The customer's 400 V busbars bolt to four upright terminals in a row on top of the transformer. Each terminal carries 2887 A from a round copper stem to a flat bar; please design it.

Heights are from the cover's top. The stem is threaded M48 x 3 and ends at 208. A nut below takes the space up to 137. Stems are 145 mm apart, and neighbouring terminals must keep 25 mm of air between them. 

The busbar is 120 mm wide, with four holes for M12 bolts, 60 apart across and 40 along, the first row 20 from its end. It should fit on either face.

The joint to the stem must have no play and must come off again. In a short circuit, neighbours push each other along the row with 20 kN per metre of height. Indoor air, -25 to +40 °C. 800 a year.

A round thread has to become a flat palm, and at 800 a year sand casting makes that in one piece with little to machine. Brass casts well and carries the current.

**Stem end.** A barrel 70 in diameter and 72 high is bored and threaded M48 x 3. It starts 2 mm above the nut and takes 69 mm of stem. A 3 mm slit and two M12 bolts through its ears close the thread onto the stem, which removes the play.

**Palm.** It is 120 x 15, so neighbours keep 25 mm. Across the lower bolt holes (120 - 27) × 15 = 1395 mm² remain, or 2.1 A/mm². Both faces are milled for contact.

**Height.** At 192 mm, the 80 mm bar lap ends 40 above the barrel, so a bar fits on the back as well.

**Short circuit.** The 120 mm above the barrel take 2.4 kN. At 60 mm lever, on a section 101 x 15, that is 2400 × 60/25,500 = 6 MPa.

CAD program (OpenSCAD, mm):

```openscad
// LV flag. A palm on a slit barrel that is screwed onto the stem and clamped by two bolts.
// z = 0 is the barrel's foot, 139 above the cover's top.

$fn = 96;

LV_STEM_D = 48;
FLAG_H = 192;
FLAG_W = 120;
FLAG_T = 15;
FLAG_FRONT = -43;
FLAG_WAIST = 48;
FLAG_WAIST_Z = 38;
FLAG_WAIST_R = 20;
FLAG_SHOULDER_Z = 84;
FLAG_CORNER_R = 5;
FLAG_BLEND = 3;
FLAG_HOLE = 13.5;
FLAG_HOLES_ACROSS = 60;
FLAG_HOLES_DOWN = [20, 60];  // from the palm's top to each row
BARREL_D = 70;
BARREL_H = 72;
EAR_W = 30;
EAR_OUT = 62;
EAR_BOLT_Y = 47;
EAR_BOLT_Z = [18, 54];
EAR_HOLE = 13;
SLIT = 3;
eps = 0.1;

// Evenly spaced places about zero.
function row(count, pitch) = [for (k = [0 : count - 1]) (k - (count - 1) / 2) * pitch];

FLAG_HOLES = [for (x = row(2, FLAG_HOLES_ACROSS), down = FLAG_HOLES_DOWN) [x, FLAG_H - down]];

// Drills along Y through [x, z] spots, reach to each side.
module cross_holes(spots, d, reach) {
    for (p = spots)
        translate([p[0], 0, p[1]])
            rotate([90, 0, 0])
                cylinder(d = d, h = 2 * reach, center = true);
}

// The palm's outline, with a square-cut foot.
module flag_palm() {
    foot = -2 * FLAG_CORNER_R;
    half = [
        [FLAG_WAIST / 2, foot],
        [FLAG_WAIST / 2, FLAG_WAIST_Z],
        [FLAG_W / 2, FLAG_SHOULDER_Z],
        [FLAG_W / 2, FLAG_H]
    ];
    intersection() {
        offset(r = FLAG_CORNER_R) offset(delta = -FLAG_CORNER_R)
            offset(r = -FLAG_WAIST_R) offset(delta = FLAG_WAIST_R)
                polygon(concat(half, [for (i = [3 : -1 : 0]) [-half[i][0], half[i][1]]]));
        translate([-FLAG_W, 0])
            square([2 * FLAG_W, 2 * FLAG_H]);
    }
}

// The plan of barrel, neck and ears.
module flag_barrel() {
    neck = -FLAG_FRONT - FLAG_T / 2;
    offset(r = FLAG_BLEND) offset(delta = -FLAG_BLEND)
        offset(r = -FLAG_BLEND) offset(delta = FLAG_BLEND)
            union() {
                circle(d = BARREL_D);
                translate([-FLAG_WAIST / 2, -neck])
                    square([FLAG_WAIST, neck]);
                translate([-EAR_W / 2, 0])
                    square([EAR_W, EAR_OUT]);
            }
}

// The section of the blend between the palm's back and the barrel's top.
module flag_root() {
    side = FLAG_BLEND + 2;
    translate([FLAG_FRONT + FLAG_T + FLAG_BLEND, BARREL_H + FLAG_BLEND])
        difference() {
            translate([-side, -side])
                square(side);
            circle(r = FLAG_BLEND);
        }
}

difference() {
    union() {
        translate([0, FLAG_FRONT + FLAG_T, 0])
            rotate([90, 0, 0])
                linear_extrude(height = FLAG_T)
                    flag_palm();
        linear_extrude(height = BARREL_H)
            flag_barrel();
        rotate([90, 0, 90])
            linear_extrude(height = FLAG_WAIST, center = true)
                flag_root();
    }
    translate([0, 0, -eps])
        cylinder(d = LV_STEM_D, h = BARREL_H + 2 * eps);
    translate([-SLIT / 2, 0, -eps])
        cube([SLIT, EAR_OUT + eps, BARREL_H + 2 * eps]);
    for (z = EAR_BOLT_Z)
        translate([0, EAR_BOLT_Y, z])
            rotate([0, 90, 0])
                cylinder(d = EAR_HOLE, h = EAR_W + 2 * eps, center = true);
    cross_holes(FLAG_HOLES, FLAG_HOLE, -FLAG_FRONT + eps);
}
```
